- Needed: 275 a year.
- Clamps round fittings from behind, inside the flooded shell of an underwater vehicle.
- Datum: the clamped face, z = 0.
- Ten per vehicle sit on anodised aluminium stems, M30 x 1.5, with two flats that interrupt the thread, threaded from just before the face to 6 mm beyond it. They press on a nylon boss 54 mm across with a 30.5 mm hole.
- One sits on an acetal stem, M30 x 1.5, threaded to 7 mm beyond the face. It presses on rigid foam with a 30.6 mm hole, which lifts with 3.5 N.
- No pressure difference acts on the fittings.
- Tightened and undone by hand, in places where a spanner has no swing.

Fingers have to do the work, so the nut is a plain knurled ring with no flats. At 42 mm across it gives a good grip and leaves 6 mm of the 54 mm boss free all round for fingertips.

It is 6 mm high, four turns of thread, and ends level with the shorter thread. The loads are small, so four turns in plastic are enough.

I turn it from acetal bar. Acetal hardly swells in water, doesn't corrode against anodised aluminium, and won't scrape the coating off the thread.

On the foam it bears with the flat face between its chamfers, an area of π/4 × (41² - 30.8²) = 575 mm², so hand tightening doesn't dent it. Small chamfers break the outer edges, and one at the mouth starts the thread.

CAD program (CadQuery, mm):

```python
"""Ring nut. Its rim is drawn smooth, without the knurl."""

import cadquery as cq

NUT_THREAD = 30
NUT_D = 42
NUT_H = 6

r, bore = NUT_D / 2, NUT_THREAD / 2

result = (
    cq.Workplane("XZ")
    .polyline([
        (bore + 0.4, 0),
        (r - 0.5, 0),
        (r, -0.5),
        (r, 0.5 - NUT_H),
        (r - 0.5, -NUT_H),
        (bore, -NUT_H),
        (bore, -0.4),
    ])
    .close()
    .revolve(360, (0, 0, 0), (0, 1, 0))
)
```
